Design the lower arm of a 470 kg palletizing robot, 60 a year. Datum is the shoulder's axis and the arm's mid-plane. On the near side a reducer's case drives it: face at 170 mm, 354 mm pilot, 24 M12 screws on a 382 mm circle. On the far side it carries a bearing ring of 295 mm, seated at 7 mm, with 12 M10 screws on a 270 mm circle; the hub of a crank, 186 mm in radius, turns beyond it.

The elbow's 65 mm shaft lies 1,285 mm away, and the forearm's hub with its spacers fills 196 mm there; a levelling lever follows 200 mm out. Four lines, the thickest 14 mm, must pass from the shoulder along the arm. It holds the full load with 11.5 kN·m when level and is driven with up to 22.5 kN·m, is pressed lengthwise with up to 141 kN, and when upright is twisted by up to 21 kN·m. Buffers end its swings.

Twist governs, so the arm is a closed box, sand cast in ductile iron round cores. It is 200 mm wide with 22 mm walls. At 21 kN·m the closed walls see about 21,000,000 / (2 × 178 × 160 × 22) = 17 MPa.

The cores need a way out, so the front wall has three windows, each about 100 mm wide. An open wall carries twist by bending, and this one is therefore about 55 mm thick or more over most of its length, running on to the fork.

At the shoulder a round drum takes the reducer, and the far side is hollowed for the crank's hub. A slot through the hub leads the lines across near the axis, where they move least, into the box and out through the far wall.

The elbow is a fork with ears honed in line. Coned pads on their inner faces lead the forearm's spacers in. Seats for two polyurethane buffers and a stop lug are cast on.

The model, in FreeCAD:

```python
"""Lower arm."""

import math
import FreeCAD as App
import Part
from FreeCAD import Vector

LOWER_ARM = 1285
LEAN = 20
DRAFT = 1.2
LEAD_IN = 1
TOOLING_D = 5                # clamping holes in the castings
ELBOW_D = 65
ELBOW_BORE = 100
FORK_IN = 98
FORK_NEAR = -212
FORK_FAR = 200
ELBOW_PLATE_Y = -190
FORK_PLAY = 0.1
COVER_CIRCLE = 75
CARRIER_Y = 218
REAR_STOP = 48
REAR_BUFFER_AT = (256, 283, -113)
FOLD_BUFFER_AT, STRETCH_BUFFER_AT = Vector(250, 5, -6), Vector(1005, 50, -48)   # on the back of the lower arm: along it, y, across it
MASTER_D = 12
DRUM_R, DRUM_BACK, DRUM_FLOOR, POCKET_D, POCKET_Y, DRAIN_Y = 205, 44, 62, 344, 66, 78
SHOULDER_D = 295
SHOULDER_Y = 7
SHOULDER_SPIGOT = 6
SHOULDER_OUTER_R = 119
SHOULDER_CIRCLE = 135
SHOULDER_SCREWS = 12
ARM_HUB_R = 165
CABLE_SLOT_Y = -14
ARM_HALF, ARM_FORK_HALF, ARM_WALL = 100, 145, 22
BALANCER_AT, BALANCER_BOSS, BALANCER_HOLE, BALANCER_Y = (1120, 31), 132, 84, 155

BUFFER_D, BUFFER_STUD, BUFFER_STUD_L = 80, 12, 14
SMALL_BUFFER_D, SMALL_BUFFER_STUD, SMALL_BUFFER_STUD_L = 60, 10, 12
CASE_R, CASE_FLANGE, CASE_CIRCLE, CASE_SCREWS = 177, 48, 191, 24   # the shoulder reducer's case
SCREWS = {6: (1, 5), 10: (1.5, 8.5), 12: (1.75, 10.2)}   # pitch, core
PLUG_PITCH, PLUG_L = 1.5, 10   # DIN 906
DRILL_POINT = 118
X, Y, Z = Vector(1, 0, 0), Vector(0, 1, 0), Vector(0, 0, 1)


def polar(r, angle):
    return r * math.cos(math.radians(angle)), r * math.sin(math.radians(angle))


def circle_of(r, count, start=0):
    return [polar(r, start + 360 * k / count) for k in range(count)]


def on_side(points, y, centre=(0, 0)):
    return [Vector(centre[0] + u, y, centre[1] + v) for u, v in points]


def around(u, v, r):
    """A node of an outline that passes round a boss; a plain (u, v, r) is a corner rounded by r."""
    return u, v, r, True


def tangent(a, b):
    """The line that leaves circle a and meets circle b, each (centre, signed radius): its two ends."""
    run = b[0] - a[0]
    turn = -math.degrees(math.acos((a[1] - b[1]) / run.Length))
    out = App.Rotation(Z, turn).multVec(run).normalize()
    return a[0] + out * a[1], b[0] + out * b[1]


def tangent_arc(start, way, end):
    """The arc that leaves start along way and runs to end."""
    length = (end - start).Length
    chord = (end - start).normalize()
    middle = start + (way + chord) * (length / (2 * (1 + way.dot(chord))))
    return Part.Arc(start, middle, end).toShape()


def outline(nodes, inset=0, spare=0):
    """A face of lines and arcs through nodes that run anticlockwise, drawn in by inset; its corners bear spare more."""
    spots = [(Vector(n[0], n[1], 0), n[2] if len(n) > 3 else 0) for n in nodes]
    ways = []
    for spot, following in zip(spots, spots[1:] + spots[:1]):
        a, b = tangent(spot, following)
        ways.append((b - a).normalize())
    wheels = []
    for k, (node, (at, r)) in enumerate(zip(nodes, spots)):
        if not r:
            r = math.copysign(node[2], ways[k - 1].cross(ways[k]).z)
            at = at + Z.cross(ways[k - 1] + ways[k]) * (r / (1 + ways[k - 1].dot(ways[k])))
        left = r - inset
        small = 2 + spare if r > 0 else -2
        if left / small < 1:
            at = at + Z.cross(ways[k - 1] + ways[k]) * ((small - left) / (1 + ways[k - 1].dot(ways[k])))
            left = small
        wheels.append((at, left))
    lines = [tangent(a, b) for a, b in zip(wheels, wheels[1:] + wheels[:1])]
    edges = []
    for k, (start, end) in enumerate(lines):
        edges += [tangent_arc(lines[k - 1][1], ways[k - 1], start), Part.LineSegment(start, end).toShape()]
    return Part.Face(Part.Wire(edges))


def lean(height, angle=DRAFT):
    return abs(height) * math.tan(math.radians(angle))


def creases(solid, least=25):
    """The edges at which the surface breaks."""
    found = []
    for edge in solid.Edges:
        faces = solid.ancestorsOfType(edge, Part.Face)
        if len(faces) == 2:
            middle = edge.valueAt((edge.FirstParameter + edge.LastParameter) / 2)
            a, b = [f.normalAt(*f.Surface.parameter(middle)) for f in faces]
            if math.degrees(a.getAngle(b)) > least:
                found.append(edge)
    return found


def slab(nodes, reach, inset=0):
    """An outline given thickness to both sides of y = 0, with draft both ways."""
    draft = lean(reach)
    wide = outline(nodes, inset, draft).OuterWire.rotated(Vector(), X, 90)
    narrow = outline(nodes, inset + draft).OuterWire.rotated(Vector(), X, 90)
    return Part.makeLoft([narrow.translated(Y * -reach), wide, narrow.translated(Y * reach)], True, True)


def spun(section, at=Vector(), way=Z):
    """A half section of (radius, height) turned about way."""
    side = X if abs(way.z) > 0.5 else Z
    points = [at + side * r + way * h for r, h in section]
    return Part.Face(Part.makePolygon(points + points[:1])).revolve(at, way, 360)


def swept(nodes, inset=0):
    """An outline of (radius, y) turned about the shoulder's axis; what lies at a radius under 0 is left off."""
    half = outline(nodes, inset).common(Part.makePlane(800, 800, Vector(0, -400, 0)))
    return half.Faces[0].revolve(Vector(), Y, 360)


def boss(centre, r, start, end, parting):
    """A drafted round boss across the arm; r is its radius at the parting."""
    levels = [start, parting, end] if start < parting < end else [start, end]
    return spun([(0, start), *((r - lean(h - parting), h) for h in levels), (0, end)], Vector(centre[0], 0, centre[1]), Y)


def crosswise(nodes, start, end, inset=0):
    """An outline given thickness from one y to another, without draft: it is formed by a core."""
    return outline(nodes, inset).rotated(Vector(), X, 90).translated(Y * start).extrude(Y * (end - start))


def slot(start, end, width, v=0):
    return [around(start + width / 2, v, width / 2), around(end - width / 2, v, width / 2)]


def plan(near, far, inset=0, reach=400):
    """What lies between two side walls, each a row of (u, distance from the middle, radius)."""
    nodes = [(u, -y, r) for u, y, r in near] + far[::-1]
    return outline(nodes, inset).translated(Z * -reach).extrude(Z * (2 * reach))


def holes(at, way, steps, blind=False, lead_in=0):
    """Like holes: their mouths, the way into the metal, and (diameter, depth) from the mouth down."""
    section, top = [(0, 0)], lead_in
    if lead_in:
        section.append((steps[0][0] / 2 + lead_in, 0))
    for d, depth in steps:
        section += [(d / 2, top), (d / 2, depth)]
        top = depth
    point = d / 2 / math.tan(math.radians(DRILL_POINT / 2)) if blind else 0
    section.append((0, top + point))
    return [spun(section, p, way) for p in at]


def bored(at, way, *steps):
    return holes(at, way, steps, lead_in=LEAD_IN)


def tapped(at, way, m, depth):
    pitch, core = SCREWS[m]
    return holes(at, way, ((m, depth), (core, depth + math.ceil(3 * pitch))), blind=True)


def drain(at, way, m, depth):
    """A way for spent grease, with the thread of its plug."""
    return holes([at], way, ((m, PLUG_L + 2), (m - PLUG_PITCH, depth)))


CAP_TAP = 14
AT_REAR_LUG = App.Placement(Vector(), App.Rotation(Y, -(REAR_BUFFER_AT[1] - REAR_STOP)))
REAR_LUG_Y = (-150, -76)
LUG_MASTER = (250, 22)
CASE_POINTS = circle_of(CASE_CIRCLE, CASE_SCREWS)
CASE_SEAT_Y = CARRIER_Y - CASE_FLANGE
CASE_PILOT_L = 20
ELBOW = (LOWER_ARM, 0)
ARM_OUTLINE = [around(-23, 50, 110), (190, -3, 200), (800, -10, 1500), around(*ELBOW, 82), (1050, 148, 900), (400, 229, 2500), (125, 240, 40)]
ARM_FAR = [(-260, ARM_HALF, 20), (860, ARM_HALF, 190), (985, ARM_FORK_HALF, 190), (1420, ARM_FORK_HALF, 20)]
ARM_NEAR = [(-260, 142, 20), (150, 142, 60), (270, ARM_HALF, 300), *ARM_FAR[1:]]
ARM_WINDOWS = [(272, 376, 100), (430, 656, 96), (708, 925, 96)]   # from, to, width
ARM_FORK = [(958, 200, 10), (1100, -110, 10), (1500, -110, 10), (1500, 200, 10)]
ARM_GAP_HALF = ARM_FORK_HALF - 33
ARM_FRONT_WALL = [(ARM_WINDOWS[0][0], 204, 4), (380, 172, 100), (700, 126, 400), (900, 76, 200), (1030, 44, 2), (1030, 248, 2), (ARM_WINDOWS[0][0], 248, 2)]
ARM_RELIEF, ARM_RELIEF_HALF = [(540, 212, 2), (760, 169, 1500), (1000, 108, 2), (1000, 230, 2), (540, 230, 2)], 76   # lets the forearm fold past its stop
CABLE_WAY, CABLE_V, ARM_BUSH_U, ARM_BULKHEAD_T = 76, 86, 246, 30
ARM_OUTLET = (760, 58)   # the wrist's lines leave through the far wall
CABLE_Y = (CABLE_SLOT_Y - DRUM_BACK) / 2
HUB_RIM_Y = SHOULDER_Y + SHOULDER_SPIGOT
CRANK_ROOM = [(-40, HUB_RIM_Y, 2), (ARM_HUB_R + 6, HUB_RIM_Y, 20), (250, 56, 50), (268, 130, 2), (-40, 130, 2)]   # the neck runs out into the hub without a notch
CABLE_SLOT = [(*polar(260, 122), 4), (-330, 0, 4), (-150, -330, 4), (*polar(260, -75), 4), (22, -26, 50), (225, CABLE_V - 40, 4), (225, CABLE_V + 40, 4), (-14, 42, 40)]
REAR_LUG = [(180, 0, 2), (285, 0, 3), (285, 34, 10), (170, 110, 2)]
SHOULDER_POINTS = circle_of(SHOULDER_CIRCLE, SHOULDER_SCREWS, 15)
SHOULDER_SEAT = [*bored([Y * HUB_RIM_Y], -Y, (SHOULDER_D, SHOULDER_SPIGOT), (2 * SHOULDER_OUTER_R - 2, SHOULDER_SPIGOT + 2)),
                 *tapped(on_side(SHOULDER_POINTS, SHOULDER_Y), -Y, 10, 19)]


def drum(side, start, parting):
    """The drum that takes a shoulder reducer's case."""
    return boss((0, 0), DRUM_R + lean(side * CASE_SEAT_Y - parting), *sorted((side * start, side * CASE_SEAT_Y)), parting)


def drum_room(side):
    r = POCKET_D / 2 - 4
    return spun([(0, DRUM_FLOOR), (r - 6, DRUM_FLOOR), (r - 2, POCKET_Y), (r, CASE_SEAT_Y + 4), (0, CASE_SEAT_Y + 4)], way=Y * side)


def drum_seat(side):
    """The pilot of the reducer's case, the pocket beyond it, and the case's screws."""
    return [*bored([Y * (side * CASE_SEAT_Y)], Y * -side, (2 * CASE_R, CASE_PILOT_L + 2), (POCKET_D, CASE_SEAT_Y - POCKET_Y)),
            *tapped(on_side(CASE_POINTS, side * CASE_SEAT_Y), Y * -side, 12, 25)]


ARM_DRAIN = drain(Vector(-DRUM_R - 2, -DRAIN_Y, 0), X, 12, DRUM_R + 3 - POCKET_D / 2)
ARM_MASTER = holes([AT_REAR_LUG.multVec(Vector(LUG_MASTER[0], REAR_LUG_Y[0], LUG_MASTER[1]))], Y, ((MASTER_D, REAR_LUG_Y[1] - REAR_LUG_Y[0]),))
ARM_NEAR_SEAT = [*bored(on_side([ELBOW], FORK_NEAR), Y, (ELBOW_BORE, ELBOW_PLATE_Y - FORK_NEAR), (ELBOW_D, -FORK_IN - FORK_NEAR)),
                 *tapped(on_side([polar(COVER_CIRCLE, LEAN - 90 + a) for a in (0, 180)], FORK_NEAR, ELBOW), Y, 6, CAP_TAP)]
ARM_FAR_SEAT = bored(on_side([ELBOW], FORK_FAR), -Y, (ELBOW_D, FORK_FAR - FORK_IN))
ARM_CLAMP_TAPS = [(465, 38)], [(465, 18), (480, 158), (480, 178)]   # through, blind
BALANCER_POINTS = [(BALANCER_AT[0] + u, BALANCER_AT[1] + v) for u, v in circle_of(54, 3, 100)]
ARM_TOOLING = []
for s in (-1, 1):
    for points, y, wall in ((ARM_CLAMP_TAPS[0], ARM_HALF, ARM_WALL), (BALANCER_POINTS, BALANCER_Y, BALANCER_Y - ARM_GAP_HALF)):
        ARM_TOOLING += holes(on_side(points, s * y), Y * -s, ((6, 16), (TOOLING_D, wall)))
ARM_HOLES = [*tapped(on_side(ARM_CLAMP_TAPS[1], -ARM_HALF), Y, 6, 8),
             *tapped([FOLD_BUFFER_AT], Z, SMALL_BUFFER_STUD, SMALL_BUFFER_STUD_L + 3),
             *tapped([STRETCH_BUFFER_AT], Z, BUFFER_STUD, BUFFER_STUD_L + 3),
             *ARM_DRAIN, *ARM_MASTER]


def beam(nodes, near, far, reach, edge, inset=0):
    """A side outline between two curved side walls, with rounded edges."""
    solid = slab(nodes, reach, inset).common(plan(near, far, inset)).Solids[0]
    return solid.makeFillet(edge, creases(solid))


def lower_arm_casting():
    arm = beam(ARM_OUTLINE, ARM_NEAR, ARM_FAR, 160, 12)
    arm = arm.fuse([drum(-1, DRUM_BACK, 0),
                    Part.makeCylinder(ARM_HUB_R, HUB_RIM_Y + DRUM_BACK + 1, Y * (-DRUM_BACK - 1), Y),
                    crosswise(REAR_LUG, *REAR_LUG_Y).transformed(AT_REAR_LUG.toMatrix())])
    arm = arm.fuse([spun([(0, -20), (d / 2 + 4, -20), (d / 2 + 1, 0), (0, 0)], at, -Z)
                    for at, d in ((FOLD_BUFFER_AT, SMALL_BUFFER_D), (STRETCH_BUFFER_AT, BUFFER_D))])
    arm = arm.fuse(boss(ELBOW, 90, FORK_NEAR, FORK_FAR, 0))
    arm = arm.fuse(boss(BALANCER_AT, BALANCER_BOSS / 2 + 3, -BALANCER_Y, BALANCER_Y, 0)).removeSplitter()
    arm = arm.cut(drum_room(-1))
    return arm.cut([boss(BALANCER_AT, BALANCER_HOLE / 2, *sorted((s * (ARM_GAP_HALF - 2), s * (BALANCER_Y + 1))), s * (BALANCER_Y + 1)) for s in (-1, 1)])


def lower_arm_rooms():
    """The hollow with its windows, the cables' slot through the hub and their outlet, the gap of the fork, and the room for the crank's hub."""
    rooms = beam(ARM_OUTLINE, ARM_NEAR, ARM_FAR, 160, 8, ARM_WALL)
    rooms = rooms.cut([swept(CRANK_ROOM, -ARM_WALL),
                       Part.makeCylinder(DRUM_R - 8, 320, Y * -160, Y),
                       crosswise(ARM_FORK, -160, 160, -ARM_WALL),
                       Part.makeBox(ARM_BULKHEAD_T, 320, 310, Vector(ARM_BUSH_U - ARM_BULKHEAD_T / 2, -160, -50)),
                       crosswise(ARM_FRONT_WALL, -160, 160)])
    rooms = rooms.fuse([outline(slot(*w)).translated(Z * 50).extrude(Z * 235) for w in ARM_WINDOWS])
    rooms = rooms.fuse([Part.makeCylinder(CABLE_WAY / 2, ARM_HALF + 1, Vector(ARM_OUTLET[0], 0, ARM_OUTLET[1]), Y),
                        Part.makeCylinder(CABLE_WAY / 2, 60, Vector(ARM_BUSH_U - 30, CABLE_Y, CABLE_V), X)])
    rooms = rooms.fuse(crosswise(CABLE_SLOT, -DRUM_BACK, CABLE_SLOT_Y))
    face = FORK_IN + FORK_PLAY / 2   # the pads' cones lead the forearm's spacers in
    pad = [(0, face), (48, face), (63, ARM_GAP_HALF + 5), (0, ARM_GAP_HALF + 5)]
    rooms = rooms.fuse(crosswise(ARM_FORK, -ARM_GAP_HALF, ARM_GAP_HALF).cut([spun(pad, X * LOWER_ARM, Y * s) for s in (-1, 1)]))
    rooms = rooms.fuse([swept(CRANK_ROOM).cut(Part.makeCylinder(ARM_HUB_R - 5, HUB_RIM_Y, Vector(), Y)),
                        crosswise(ARM_RELIEF, -ARM_RELIEF_HALF, ARM_RELIEF_HALF)])
    rooms = rooms.fuse(spun([(0, CABLE_SLOT_Y - 1), (50, CABLE_SLOT_Y - 1), (50, SHOULDER_Y - 3), (SHOULDER_OUTER_R - 5, SHOULDER_Y - 3), (SHOULDER_OUTER_R - 5, SHOULDER_Y + 3),
                             (SHOULDER_D / 2 - 4, SHOULDER_Y + 3), (SHOULDER_D / 2 - 4, HUB_RIM_Y + 5), (0, HUB_RIM_Y + 5)], way=Y))
    return rooms.removeSplitter()


arm = lower_arm_casting().cut(lower_arm_rooms())
arm = arm.cut([*drum_seat(-1), *SHOULDER_SEAT, *ARM_NEAR_SEAT, *ARM_FAR_SEAT, *ARM_HOLES, *ARM_TOOLING])

result = arm.removeSplitter()
Part.show(result)
```
